Under each of the robot's three cutter spindles turns a bar with two swinging blades, at 3,600 rpm. Design the bar.

Datum is the spindle's axis and its lower shoulder. A spigot of 15 mm diameter with two flats, 12 mm apart, stands 7.4 mm down from the shoulder. A 3.04 mm backing washer goes on first, then your bar, then an M8 bolt with a washer 24 mm across. Motor torque peaks at 9 N m.

The blades hang below the bar on M8 shoulder bolts. Each is 34 mm wide, reaches 55 mm past its pivot and weighs 50 g; bolt and nut add 23 g. Together they must sweep a circle of 256 mm. A blade that meets a stone has to fold right back without touching the centre bolt's washer. Grass juice, grit, stones. 60 a year.

The swept circle fixes the pivots. With 72 mm from axis to pivot, a blade's corner runs at √(127² + 17²) = 128 mm. Folded back, its end stops 17 mm from the axis, but on the way there its corner passes at 72 − √(55² + 17²) = 14.4 mm, 2.4 mm clear of the washer.

The bar is laser cut from S355 plate and zinc plated: 36 mm wide, 180 mm long, with round ends, and symmetrical for balance. Each blade with its bolt pulls outward with about 0.9 kN, and half the bar adds 0.7 kN. At the centre hole 23.8 × 4.76 mm of steel remains, so the pull is under 15 MPa. Stones, not spin, are what the spare strength is for.

Clamping sets the thickness. Bar and backing washer make 4.76 + 3.04 = 7.80 mm, 0.4 mm more than the spigot, so the bolt grips the bar and not the spindle's end. The centre hole repeats the spigot's flats with 0.2 mm of play and carries the torque. The pivot holes are 8.2 mm.

CAD program (CadQuery, mm):

```python
"""Blade carrier. z counts up from its underside, 7.8 mm below the spindle's shoulder."""

import cadquery as cq

LIGHT_PLATE = 4.76
BLADE_PIVOT = 72
CARRIER_W = 36
CARRIER_T = LIGHT_PLATE
SPIGOT_D = 15
SPIGOT_AF = 12
SPIGOT_PLAY = 0.2


def drive_hole(depth):
    """The hole with two flats that sits on a spindle's end."""
    flats = cq.Workplane("XY").rect(SPIGOT_AF + SPIGOT_PLAY, 2 * SPIGOT_D).extrude(depth)
    return cq.Workplane("XY").circle((SPIGOT_D + SPIGOT_PLAY) / 2).extrude(depth).intersect(flats)


def make_blade_carrier():
    return (
        cq.Workplane("XY")
        .slot2D(2 * BLADE_PIVOT + CARRIER_W, CARRIER_W, 90)
        .extrude(CARRIER_T)
        .cut(
            cq.Workplane("XY")
            .pushPoints([(0, -BLADE_PIVOT), (0, BLADE_PIVOT)])
            .circle(8.2 / 2)
            .extrude(CARRIER_T)
        )
        .cut(drive_hole(CARRIER_T))
    )


result = make_blade_carrier()
```
